Three belt axes come down at 38 degrees, 120 degrees apart, and this block joins their lower ends into a stiff pyramid. Each axis ends in a face 90 mm wide and square to the axis; its reference point lies 54.4 mm from the plumb centre line, all three at one level, and the face runs 38 mm up and inward and 22 mm down and outward from it. Each face offers M6 threads 11 mm deep, one on the middle line 24 mm up and two 4 mm down at 25 mm to each side, and holes for 6 mm dowels 24 mm up at 22 mm to each side; keys reach the joint only from below, an axis pushes with up to 700 N, the hall is dry, and 60 blocks are needed a year.

Sixty blocks a year don't pay for a casting mould, so I mill this one from 6061-T6 billet. Both ends are cut first, then each of six sloping sides on an angle plate. Three sides are the 90 mm seats; the other three only join them. The block is 47 mm high, just what the seats need.

The M6 screws go in from inside, along each axis. Their heads rest 10.5 mm behind the seat, so an M6 x 20 enters the axis by 9.5 mm of its 11 mm thread. The 11 mm bores behind the lower heads come out at the bottom face.

The upper screws lie too high for that. A pocket 48 mm wide and 34 mm deep in the bottom opens their bores, so a straight key reaches all nine screws from below.

Two tight 6 mm dowels in each seat fix the axis's place.

The part in build123d (millimetres):

```python
"""Apex block.

The origin is on the plumb centre line at the robot's ceiling, 694.3 above the seats' reference points, and z points up.
A corner's x points outward from that line. A belt axis's x runs down along it, and its z down and outward along the seat.
"""

import math
from build123d import *

def sin(angle):
    return math.sin(math.radians(angle))


def cos(angle):
    return math.cos(math.radians(angle))


SIDES = (-1, 1)
CLEAR = {3: 3.4, 4: 4.5, 5: 5.5, 6: 6.6, 8: 9}
SINK = {3: 6.5, 4: 8, 5: 9.5, 6: 11, 8: 14}
DRILL_POINT = 140
LEAD_IN = 0.5
DOWEL, DOWEL_DEPTH = 6, 10
TIGHT = -0.03
SLOPE = 38
PULLEY_RADIUS, PULLEY_DROP = 792, 118
CENTRES = 900
WIDTH = 90
BACK = -38
HOUSING_END = -36
HOUSING_NOSE = 22
APEX_SCREWS, APEX_DOWELS = [(0, -24), (-25, 4), (25, 4)], [(s * 22, -24) for s in SIDES]
END_GRIP = 10.5
APEX_POCKET, APEX_POCKET_DEPTH = 48, 34
AXIS_IN_CORNER = Pos(PULLEY_RADIUS, 0, -PULLEY_DROP) * Rot(0, 180 - SLOPE, 0)


def in_corner(x, y, z):
    """A point of the belt axis, in its corner's coordinates."""
    return (AXIS_IN_CORNER * Pos(x, y, z)).position


DOWN_AXIS = in_corner(1, 0, 0) - in_corner(0, 0, 0)


def facing(normal, points):
    return Locations(*[Plane(p, z_dir=normal) for p in points])


def half_section(points):
    """The section of a round piece about z, from (radius, z) corners."""
    with BuildSketch(Plane.XZ) as section:
        Polygon(*points, align=None)
    return section.sketch


class Bore(BasePartObject):
    """A hole down from its location: (diameter, depth) for each step, a lead-in at the mouth, and the drill's point if it is blind."""

    def __init__(self, *steps, lead=0, point=False):
        corners, top = [(0, 0)], 0
        for d, depth in steps:
            corners += [(d / 2 + lead, 0), (d / 2, -lead)] if lead and not top else [(d / 2, -top)]
            corners.append((d / 2, -depth))
            top = depth
        corners.append((0, -top - point * d / 2 * cos(DRILL_POINT / 2) / sin(DRILL_POINT / 2)))
        with BuildPart(mode=Mode.PRIVATE) as hole:
            revolve(half_section(corners), Axis.Z)
        super().__init__(hole.part, mode=Mode.SUBTRACT)


def pilot(d):
    """The drill before a reamer."""
    return round(d) - 0.2


def reamed(d, depth):
    """A blind dowel hole, drilled 1 deeper."""
    Bore((d, depth + 0.5), (pilot(d), depth + 1.5), lead=LEAD_IN, point=True)


APEX_X = CENTRES - HOUSING_END
APEX_TOP, APEX_BOTTOM = in_corner(APEX_X, WIDTH / 2, BACK), in_corner(APEX_X, WIDTH / 2, HOUSING_NOSE)


def apex_outline(corner):
    return [(corner.X * cos(a) - s * corner.Y * sin(a), corner.X * sin(a) + s * corner.Y * cos(a)) for a in (0, 120, 240) for s in SIDES]


with BuildPart() as apex:
    for corner in (APEX_BOTTOM, APEX_TOP):
        with BuildSketch(Plane.XY.offset(corner.Z)):
            Polygon(*apex_outline(corner), align=None)
    loft(ruled=True)
    with facing((0, 0, -1), [(0, 0, APEX_BOTTOM.Z)]):
        Bore((APEX_POCKET, APEX_POCKET_DEPTH))
    with PolarLocations(0, 3):
        with facing(-DOWN_AXIS, [in_corner(APEX_X, y, z) for y, z in APEX_DOWELS]):
            reamed(DOWEL + TIGHT, DOWEL_DEPTH)
        with facing(-DOWN_AXIS, [in_corner(APEX_X, y, z) for y, z in APEX_SCREWS]):
            Bore((CLEAR[6], END_GRIP), (SINK[6], 45))

result = apex.part
```
